- Holds 61 key switches above a keyboard's circuit board.
- Datum: middle of its top face, y to the rear.
- Switches: 14 mm openings, 1.5 mm thick. Rows at y 38.1, 19.05, 0, −19.05, −38.1 start at x −142.9; key widths in 19.05 mm: 13×1, 2 / 1.5, 12×1, 1.5 / 1.75, 11×1, 2.25 / 2.25, 10×1, 2.75 / 3×1.25, 6.25, 4×1.25.
- Stabilisers, keys from 2 up: openings 6.75 wide, y −6.75 to 5.55, at ±11.9 (space bar ±50, reversed); wire below at y −8.6.
- Board: top 5 mm down; 2.5 mm hole at (19.05, 21.65), 4 x 2.5 slot at (−114.3, 21.65). The USB inlet's stakes are soldered into it at x −13.5 and −4.9, y 41.4 and 45.6; the plate may not stand on them.
- Screws, 2 mm, from below: x −123.8, −28.6, 47.6, 104.8 at y 40.7; 138.1 at 21.65; −114.3, −52.4, 23.8, 81 at 2.6; −119.1, −71.4, −23.8, 47.6, 119.1 at −35.5.
- Rim: opening 287.4 x 96.4; lugs 2 mm under the long edges at x ±22.5, ±67.5, ±112.5 and under the ends at y ±22.5.
- 10 N: sag under 0.5 mm. Pull: 20 N on one switch, or 15 N on each stem of a wide key.
- At most 35 g; 60,000 yearly.

The mass limit rules out steel: the 22.1 cm³ left after the openings would weigh 173 g. In ABS it is 23 g, but a flat ABS plate would sag by millimetres. So ribs 3.5 mm deep run between the rows and along the edges and stand on the board. They break off where stabiliser wires and the rim's lugs pass, and at the USB inlet's stakes.

Injection moulding gives ribs, posts and dowels in one shot. The 4.6 mm screw posts just fit the 5.05 mm webs between openings. Their 1.6 mm pilots, 0.8 of the screw's diameter, run right through.

Two 2.42 mm dowels set the board to the switches. One enters the round hole and the other the slot, so a difference in length between plate and board does no harm.

A rib down the right end joins the rows, because wide keys there leave few webs to carry a pull. The pull remains the hardest case, and first shots must be tested for it. At 287 x 96 mm the plate has 0.2 mm of play on each side in the rim.

CAD program (FreeCAD, mm):

```python
"""Switch plate."""

import math

import FreeCAD as App
import Part
from FreeCAD import Vector

PITCH = 19.05
RIB_DRAFT = 0.6
WELL_R = 1
RIM_RIB_PITCH = 45
SIDE_RIBS = 6
LUG_ROOM = 3
SCREW_L = 8
RIB_T = 1.2
ALLEYS = [PITCH * (k - 1.5) for k in range(4)]  # ribs lie between the rows
GAP_Y = 2.6  # screws and dowels stand beside a key, so far behind its middle
SCREW_GAPS = {2: (-6.5, -1.5, 2.5, 5.5), 1: (7.25,), 0: (-6, -2.75, 1.25, 4.25), -2: (-6.25, -3.75, -1.25, 2.5, 6.25)}  # in pitches
SCREWS = [(PITCH * k, PITCH * row + GAP_Y) for row, gaps in SCREW_GAPS.items() for k in gaps]
PORT_W = 13.2
PLATE_L, PLATE_W = 287, 96  # the rim's ribs centre it for the screws, with room at the rear for the gate's stub
PLATE_T, OPENING = 1.5, 14  # MX plate standard
POST_D, PILOT_D, RIB_L, EDGE_RIB_Y, END_RIB_X = 4.6, 1.6, 279, 46.3, 140.3
DOWELS = [(PITCH * k, PITCH + GAP_Y) for k in (1, -6)]  # in a round hole near the board's middle, and in a slot
DOWEL_HOLE_D = 2.5
DOWEL_PLAY = 0.08
DOWEL_L = 2.4
STUD_D = 3.2
BOARD_TOP = -5  # MX standard
PORT_X = -9.2
LEAD_IN = 0.3
SHORT_SPAN, LONG_SPAN = 23.8, 100
CUTOUT_W, CUTOUT_FRONT, CUTOUT_REAR, NOTCH_W, NOTCH_L = 6.75, -6.75, 5.55, 3, 1.2
PIVOT_Y = -8.6
CAPS = {  # width in key pitches
    "Number keycap": 1, "Blue number keycap": 1,
    "Backspace keycap": 2, "Upper keycap": 1,
    "Tab keycap": 1.5, "Backslash keycap": 1.5,
    "Home keycap": 1, "Homing keycap": 1,
    "Caps keycap": 1.75, "Enter keycap": 2.25,
    "Lower keycap": 1, "Left Shift keycap": 2.25,
    "Right Shift keycap": 2.75, "Modifier keycap": 1.25,
    "Space keycap": 6.25}
LAYOUT = [  # runs of keys with the same cap, from the rear left
    [("Blue number", "Esc"), ("Number", "1 2 3 4"), ("Blue number", "5 6 7 8"), ("Number", "9 0 Minus Equals"), ("Backspace", "Backspace")],
    [("Tab", "Tab"), ("Upper", "Q W E R T Y U I O P LeftBracket RightBracket"), ("Backslash", "Backslash")],
    [("Caps", "Caps"), ("Home", "A S D"), ("Homing", "F"), ("Home", "G H"), ("Homing", "J"), ("Home", "K L Semicolon Quote"), ("Enter", "Enter")],
    [("Left Shift", "LeftShift"), ("Lower", "Z X C V B N M Comma Period Slash"), ("Right Shift", "RightShift")],
    [("Modifier", "LeftCtrl Win LeftAlt"), ("Space", "Space"), ("Modifier", "RightAlt Fn Menu RightCtrl")]]


def stem_span(units):
    return 0 if units < 2 else SHORT_SPAN if units < 3 else LONG_SPAN


def lay_out():
    """The width in pitches and the middle of each key."""
    for row, runs in enumerate(LAYOUT):
        left = -7.5
        for kind, names in runs:
            units = CAPS[f"{kind} keycap"]
            for _ in names.split():
                yield units, (left + units / 2) * PITCH, (2 - row) * PITCH
                left += units


KEYS = list(lay_out())
WIDE_KEYS = [(units, x, y) for units, x, y in KEYS if stem_span(units)]
CENTRES = [(x, y) for _, x, y in KEYS]


def stabiliser(units, x, y):
    """The middle of a wide key's stabiliser; the space bar's wire faces the rear."""
    angle = 180 if stem_span(units) == LONG_SPAN else 0
    return App.Placement(Vector(x, y, 0), App.Rotation(Vector(0, 0, 1), angle))


STEMS = [
    stabiliser(units, x, y) * App.Placement(Vector(side * stem_span(units) / 2, 0, 0), App.Rotation())
    for units, x, y in WIDE_KEYS
    for side in (-1, 1)
]
DOWN = Vector(0, 0, -1)
RIB_H = -PLATE_T - BOARD_TOP


def drafted_block(x, y, length, width, draft=RIB_DRAFT):
    """A block from the plate's underside to the board, narrower at the board."""
    inset = RIB_H * math.tan(math.radians(draft))
    block = Part.makeWedge(
        -length / 2, 0, -width / 2, -width / 2 + inset, -length / 2 + inset,
        length / 2, RIB_H, width / 2, width / 2 - inset, length / 2 - inset,
    )
    block.Placement = App.Placement(Vector(x, y, -PLATE_T), App.Rotation(Vector(1, 0, 0), -90))
    return block


def drafted_post(x, y, diameter):
    """A round post from the plate's underside to the board."""
    inset = RIB_H * math.tan(math.radians(RIB_DRAFT))
    return Part.makeCone(diameter / 2, diameter / 2 - inset, RIB_H, Vector(x, y, -PLATE_T), DOWN)


def opening(x, y, length, width):
    """A cutter through the plate, down to the board."""
    return Part.makeBox(length, width, -BOARD_TOP, Vector(x - length / 2, y - width / 2, BOARD_TOP))


plate = Part.makeBox(PLATE_L, PLATE_W, PLATE_T, Vector(-PLATE_L / 2, -PLATE_W / 2, -PLATE_T))
plate = plate.makeFillet(WELL_R, [e for e in plate.Edges if e.BoundBox.ZLength > PLATE_T / 2])

# ribs and posts bear on the board, clear of the stabiliser wires, the inlet's stakes and the rim's lugs
rib = RIB_T + 0.1
ribs = [drafted_block(END_RIB_X - RIB_L / 2, y, RIB_L, rib) for y in (-EDGE_RIB_Y, *ALLEYS, EDGE_RIB_Y)]
gaps = [drafted_block(PORT_X, EDGE_RIB_Y, PORT_W, 5, -RIB_DRAFT)]
for units, x, y in WIDE_KEYS:
    pivot = stabiliser(units, x, y).multVec(Vector(0, PIVOT_Y, 0))
    gaps.append(drafted_block(pivot.x, pivot.y, stem_span(units) + 2 * CUTOUT_W, 5, -RIB_DRAFT))
for k in range(SIDE_RIBS):
    for y in (-EDGE_RIB_Y, EDGE_RIB_Y):
        gaps.append(drafted_block(RIM_RIB_PITCH * (k - (SIDE_RIBS - 1) / 2), y, LUG_ROOM, 5, -RIB_DRAFT))
ribs = Part.makeCompound(ribs).cut(gaps).Solids
posts = [drafted_post(x, y, POST_D) for x, y in SCREWS] + [drafted_post(x, y, STUD_D) for x, y in DOWELS]

# an end rib leads the pull on the wide caps at the right to the screws
end_rib = drafted_block(END_RIB_X, 0, rib, 2 * EDGE_RIB_Y + rib)

# dowels set the board to the switch openings
dowel_r = (DOWEL_HOLE_D - DOWEL_PLAY) / 2
tip = 2 * LEAD_IN
dowels = []
for x, y in DOWELS:
    dowels.append(Part.makeCylinder(dowel_r, DOWEL_L - tip, Vector(x, y, BOARD_TOP), DOWN))
    dowels.append(Part.makeCone(dowel_r, dowel_r - tip, tip, Vector(x, y, BOARD_TOP - DOWEL_L + tip), DOWN))
plate = plate.multiFuse(ribs + posts + [end_rib] + dowels).removeSplitter()

openings = [opening(x, y, OPENING, OPENING) for x, y in CENTRES]
for stem in STEMS:
    middle = stem.multVec(Vector(0, (CUTOUT_FRONT + CUTOUT_REAR) / 2, 0))
    front = stem.multVec(Vector(0, CUTOUT_FRONT, 0))
    openings.append(opening(middle.x, middle.y, CUTOUT_W, CUTOUT_REAR - CUTOUT_FRONT))
    openings.append(opening(front.x, front.y, NOTCH_W, 2 * NOTCH_L))  # room for the wire's arm
plate = plate.cut(openings)

# the screws enter from the board's side
sink_r = PILOT_D / 2 + LEAD_IN
holes = []
for x, y in SCREWS:
    holes.append(Part.makeCylinder(PILOT_D / 2, SCREW_L, Vector(x, y, BOARD_TOP)))
    holes.append(Part.makeCone(sink_r, 0, sink_r / math.tan(math.radians(82 / 2)), Vector(x, y, BOARD_TOP)))
result = plate.cut(holes).removeSplitter()
Part.show(result)
```
